This housing holds the stator and front bearing of a servo motor that drives a robot's shoulder. Distances are from its mounting face, negative to the rear; the motor is built 1,000 times a year.

- Mounting: a 110 mm bore, at least 5 mm deep, and four M8 screws on a 145 mm circle at 45°, put in from behind.
- Stator: 115 mm across, from -19 to -69, bonded in with 0.06 mm of play. Its windings stand out 6.5 mm at each end.
- Front bearing 20 x 47 x 14, from -18 to -4. Shaft seal 20 x 35 x 7, from -2 to +5.
- Rear shield: seats at -81 and enters the stator's seat by 3 mm. Four M4 screws on a 124 mm circle, the first at 22.5° seen from behind, reach in 10 mm.
- Torque about 8 N·m either way; the stator's heat must get out.
- Paint mist outside.

Heat and the number needed both point to cast aluminium. A gravity die gives the hollow body with 1° of draft outside and 0.76° in the room for the stator, and turning then finishes the bores.

The flange is 130 mm square and 12 mm thick. Behind it the body is an octagon. Its flats at 45° leave room beside the M8 heads, and its corners at 22.5° hold the M4 threads, with 2.5 mm of metal between them and the stator's seat. On the flats the wall is still 5.8 mm at the rear, where draft has thinned it most.

The stator's seat is turned from the rear and ends at -19 in a shoulder about 2 mm high. Beyond it the cast room, 111 mm across, runs to -8, which keeps the windings 4.5 mm from the front wall. The bearing sits in a 60 mm boss inside that room, so it adds no length.

The spigot is 109.92 mm across and 5 mm high, and carries the seal in its middle.

The part in CadQuery (millimetres):

```python
"""Long motor housing."""

import math
import cadquery as cq

FINE_STOCK = 2  # for machining, on the casting's ends, spigot and bearing seat
LEAD_IN = 0.5
PITCH = {3: 0.5, 4: 0.7, 5: 0.8, 6: 1, 8: 1.25, 10: 1.5, 12: 1.75, 16: 2}
CLEAR = {3: 3.4, 4: 4.5, 5: 5.5, 6: 6.6, 8: 9, 10: 11, 16: 18}


def circle(d, count, start=0):
    """Spots evenly spaced on a circle."""
    return [(d / 2 * math.cos(math.radians(start + 360 * k / count)), d / 2 * math.sin(math.radians(start + 360 * k / count))) for k in range(count)]


MOTOR_SQUARE, MOTOR_CORNER, MOTOR_FLANGE_T, MOTOR_AF = 130, 24, 12, 128
MOTOR_SPIGOT, MOTOR_SPIGOT_H, MOTOR_BOLTS = 110, 5, circle(145, 4, 45)
SPIGOT_PLAY = 0.08
MOTOR_TIES = circle(124, 4, 22.5)
LONG_STACK = 50
MAIN_STATOR_OD, MAIN_STATOR_Z = 115, -19
MAIN_FRONT = (20, 47, 14)
MAIN_SEAL = (20, 35, 7)
BOND = 0.06  # play of a bonded seat; an aluminium housing would let a shrunk stator go when hot
STATOR_ROOM = 12
SHIELD_T = 8
BRAKE_COVER_SEAT = 22


def turned(points):
    """A section of (radius, height) turned about the Z axis."""
    return cq.Workplane("XZ").polyline(points).close().revolve(360, (0, 0), (0, 1))


def seat(z, d, depth):
    """A bore that locates, with its lead-in, going up from z."""
    return turned([(0, z), (d / 2 + LEAD_IN, z), (d / 2, z + LEAD_IN), (d / 2, z + depth), (0, z + depth)])


def tap(face, spots, m, depth):
    """A blind thread, drilled three pitches deeper."""
    core, deep = (m - PITCH[m]) / 2, depth + 3 * PITCH[m]
    thread = turned([(0, 0), (m / 2, 0), (m / 2, -depth), (core, -depth), (core, -deep), (0, -deep - 0.6 * core)]).val()
    return cq.Workplane(face).pushPoints(spots).eachpoint(lambda loc: thread.moved(loc), useLocalCoordinates=True)


def housing_length(stack):
    return -MAIN_STATOR_Z + stack + STATOR_ROOM


def back_of(length):
    return cq.Plane(origin=(0, 0, -length), xDir=(-1, 0, 0), normal=(0, 0, -1))


FRONT_BEARING_Z = MAIN_STATOR_Z + 1
BEARING_BOSS_D, WINDING_ROOM = 60, 111
SHAFT_HOLE_D = 30
TIE_L = 40
TIE_DEPTH = TIE_L - BRAKE_COVER_SEAT - SHIELD_T + 1.5

length = housing_length(LONG_STACK)

# Square flange, drafted from the casting's front and faced at z = 0
flange = (
    cq.Workplane(back_of(-FINE_STOCK))
    .placeSketch(cq.Sketch().rect(MOTOR_SQUARE, MOTOR_SQUARE).vertices().fillet(MOTOR_CORNER))
    .extrude(MOTOR_FLANGE_T + FINE_STOCK, taper=1)
    .cut(cq.Workplane("XY").rect(2 * MOTOR_SQUARE, 2 * MOTOR_SQUARE).extrude(2 * FINE_STOCK))
)

# Octagonal barrel
barrel = (
    cq.Workplane(back_of(MOTOR_FLANGE_T))
    .placeSketch(cq.Sketch().regularPolygon((MOTOR_AF + 1) / 2 / math.cos(math.pi / 8), 8, 22.5).vertices().fillet(10))
    .extrude(length - MOTOR_FLANGE_T, taper=1)
)

spigot = (
    cq.Workplane("XY")
    .circle((MOTOR_SPIGOT - SPIGOT_PLAY) / 2)
    .extrude(MOTOR_SPIGOT_H)
    .faces(">Z")
    .edges()
    .chamfer(LEAD_IN)
)

# Cast room for the winding, around the bearing boss
winding_room = (
    turned([
        (0, -length - FINE_STOCK),
        (WINDING_ROOM / 2 + 1, -length - FINE_STOCK),
        (WINDING_ROOM / 2, -8),
        (BEARING_BOSS_D / 2 + 0.5, -8),
        (BEARING_BOSS_D / 2, FRONT_BEARING_Z),
        (0, FRONT_BEARING_Z),
    ])
    .faces(">Z")
    .edges()
    .fillet(3)
)

# Shaft hole and seal seat
nose_z = FRONT_BEARING_Z + MAIN_FRONT[2]
seal_z = MOTOR_SPIGOT_H - MAIN_SEAL[2]
motor_nose = turned([
    (0, nose_z),
    (SHAFT_HOLE_D / 2 + LEAD_IN, nose_z),
    (SHAFT_HOLE_D / 2, nose_z + LEAD_IN),
    (SHAFT_HOLE_D / 2, seal_z - LEAD_IN),
    (SHAFT_HOLE_D / 2 + LEAD_IN, seal_z),
    (MAIN_SEAL[1] / 2, seal_z),
    (MAIN_SEAL[1] / 2, MOTOR_SPIGOT_H - LEAD_IN),
    (MAIN_SEAL[1] / 2 + LEAD_IN, MOTOR_SPIGOT_H),
    (0, MOTOR_SPIGOT_H),
])

bolt_holes = cq.Workplane("XY").pushPoints(MOTOR_BOLTS).circle(CLEAR[8] / 2).extrude(-MOTOR_FLANGE_T)

result = (
    flange.union(barrel)
    .union(spigot)
    .cut(winding_room)
    .cut(motor_nose)
    .cut(seat(-length, MAIN_STATOR_OD + BOND, length + MAIN_STATOR_Z))
    .cut(seat(FRONT_BEARING_Z, MAIN_FRONT[1], MAIN_FRONT[2]))
    .cut(bolt_holes)
    .cut(tap(back_of(length), MOTOR_TIES, 4, TIE_DEPTH))
)
```
